This upright wall divides a mower's engine bay from its control bay, between side walls 664 mm apart; 400 are needed a year. With x to the left of the centre line and z up from the floor it stands on, its rear carries a motor driver (fixings 186 x 100 mm about 10, 172), a circuit board on six posts (130 x 90 about 215, 172), and two-screw units: rail (160 about -215, 177), contactor (66 about -120, 37), receiver (56 about 150, 72) and duct (180 about 65, 22); cables need 25 mm grommets at z 285 (x 280, 240, 200, 163.5, -133.5, -280) and at (-280, 27), (-108, 219), (-287, 247) and (305, 247). A hatch and the control bay's cover, both with their undersides at z 318.5, meet over the top edge and must squeeze a 15 x 4 mm foam strip on it to 2.8 mm, centred 12.5 mm ahead of the rear face; the hatch's latches at x ±275 hook under that edge. Two batteries of 5.9 kg each, side by side and 167 mm high, stand on the floor 5 mm ahead of the wall and lean on it through four rubber pads.

The wall has to carry small electrics, back the batteries, let cables through at ten places and offer a sealing face on top. I make it from 2 mm S235, laser-cut with one bend, and weld it to floor and walls.

The top edge folds forward into a 21 mm ledge. The foam strip lies on it, the latches hook under it, and it stiffens the edge. Its top is at z 315.7, which leaves the strip its 2.8 mm. The ledge stops 6 mm short of each wall.

Two 30 mm tabs at x ±110 drop into the floor and place the sheet for welding. The units are held by M4 clinch nuts in 5.4 mm holes, so a fitter needs to reach only the rear side. Behind the batteries, M4 x 8 screws through the units' 3 mm feet end 3 mm ahead of the wall, 2 mm short of the battery cases; longer ones must not go in there. Six 4.2 mm holes take pressed-in posts for the board. The upper grommet holes end 14 mm below the start of the bend, so folding does not distort them.

CAD program (FreeCAD, mm):

```python
"""Bulkhead. x to the left, y to the rear, z up from the ground under the mower: the floor's top is at z 263, the wall's rear face at y 337."""

import math
import FreeCAD as App
import Part
from FreeCAD import Vector

SIDES = (1, -1)  # left, right
HALF = 335  # outer face of the side walls
WALL_T = 3
INNER = HALF - WALL_T
SKIN_T = 1.5  # bonnet, hatch, hoods and covers
BAY_T = 2  # floor, bulkhead and bay sides
TOP_Z = 583
SEAM_Y = 337  # rear face of the bulkhead
FLOOR_Z = 261
TAB = 30
BULKHEAD_TABS = (-110, 110)
CLINCH_HOLE = {4: 5.4, 5: 6.4, 6: 8.7}  # every screw in sheet has a clinch nut behind it
SEAL_T = 4
SEAL_SQUEEZE = 0.3
LEDGE_Y, LEDGE_Z = 316, TOP_Z - SKIN_T - SEAL_T * (1 - SEAL_SQUEEZE)  # the bulkhead's top flange
BATTERY = (181, 77, 167)  # 12 V 20 Ah
DRIVER_AT, DRIVER_HOLES = (10, 435), (186, 100)
CONTACTOR_AT, CONTACTOR_HOLES = (-120, 300), 66
RAIL_AT, RAIL_HOLES = (-215, 440), 160
DUCT_AT = (65, 285)
DUCT_HOLES = 180
RECEIVER_AT, RECEIVER_HOLES = (150, 335), 56
BOARD_AT = (215, 435)
BOARD_HOLES = (130, 90)
POLE_PITCH = 146
POLE_X = (BATTERY[0] + POLE_PITCH) / 2  # the outer poles
FUSE_REACH = 30
PLUS_XS = (POLE_X - POLE_PITCH, -POLE_X)  # of the left and the right battery
GROMMET_Z, MOTOR_LEAD_X, HARNESS_XS = 548, 280, (240, 200)
GENERATOR_LEAD, STARTER_LEAD, CHARGE_LEAD, BRAKE_LEAD = (-280, 290), (-108, 482), (-287, 510), (305, 510)
GROMMETS = [*[(x, GROMMET_Z) for x in (MOTOR_LEAD_X, -MOTOR_LEAD_X, POLE_X, PLUS_XS[1] + FUSE_REACH, *HARNESS_XS)], GENERATOR_LEAD, STARTER_LEAD, CHARGE_LEAD, BRAKE_LEAD]


def tan(degrees):
    return math.tan(math.radians(degrees))


def grid_of(centre, wide, high=0):
    """Two or four places about a centre."""
    return [(centre[0] + i * wide / 2, centre[1] + j * high / 2) for i in SIDES for j in (SIDES if high else (0,))]


def row_of(pitch, count):
    return [pitch * (k - (count - 1) / 2) for k in range(count)]


FRONT = Vector(0, -1, 0)
BAY_SCREWS = [*grid_of(DRIVER_AT, *DRIVER_HOLES), *grid_of(CONTACTOR_AT, CONTACTOR_HOLES), *grid_of(RECEIVER_AT, RECEIVER_HOLES),
              *grid_of(DUCT_AT, DUCT_HOLES)]
BOARD_SCREWS = [(u, s * BOARD_HOLES[1] / 2) for u in row_of(BOARD_HOLES[0] / 2, 3) for s in SIDES]
STANDOFFS = [(BOARD_AT[0] - u, BOARD_AT[1] + v) for u, v in BOARD_SCREWS]


def pegs(points, diameter, height):
    return [Part.makeCylinder(diameter / 2, height, Vector(x, SEAM_Y, z), FRONT) for x, z in points]


def setback(thickness, angle=90):
    """From a bend's sharp outer corner to where it begins; the inside radius is one thickness."""
    return 2 * thickness * tan(abs(angle) / 2)


high = LEDGE_Z - setback(BAY_T)
front_y = SEAM_Y - BAY_T
wall = Part.makeBox(2 * INNER, BAY_T, high - FLOOR_Z - BAY_T, Vector(-INNER, front_y, FLOOR_Z + BAY_T))
tabs = [Part.makeBox(TAB, BAY_T, BAY_T, Vector(x - TAB / 2, front_y, FLOOR_Z)) for x in BULKHEAD_TABS]

# the top flange and its bend, toward the front
end_x = INNER - 6
bend_y = SEAM_Y - setback(BAY_T)
strip = Part.Face(Part.makePolygon([
    Vector(-end_x, SEAM_Y, high),
    Vector(end_x, SEAM_Y, high),
    Vector(end_x, front_y, high),
    Vector(-end_x, front_y, high),
    Vector(-end_x, SEAM_Y, high),
]))
bend = strip.revolve(Vector(0, bend_y, high), Vector(1, 0, 0), 90)
flange = Part.makeBox(2 * end_x, bend_y - LEDGE_Y, BAY_T, Vector(-end_x, LEDGE_Y, LEDGE_Z - BAY_T))
corners = [e for e in flange.Edges if abs(e.Length - BAY_T) < 1e-6 and abs(e.CenterOfMass.y - LEDGE_Y) < 1e-6]
flange = flange.makeFillet(3, corners)

bulkhead = wall.multiFuse([*tabs, bend, flange]).removeSplitter()
holes = [
    *pegs(GROMMETS, 25, BAY_T),
    *pegs(STANDOFFS, 4.2, BAY_T),
    *pegs([*BAY_SCREWS, *grid_of(RAIL_AT, RAIL_HOLES)], CLINCH_HOLE[4], BAY_T),
]
bulkhead = bulkhead.cut(Part.makeCompound(holes))

result = bulkhead
Part.show(result)
```
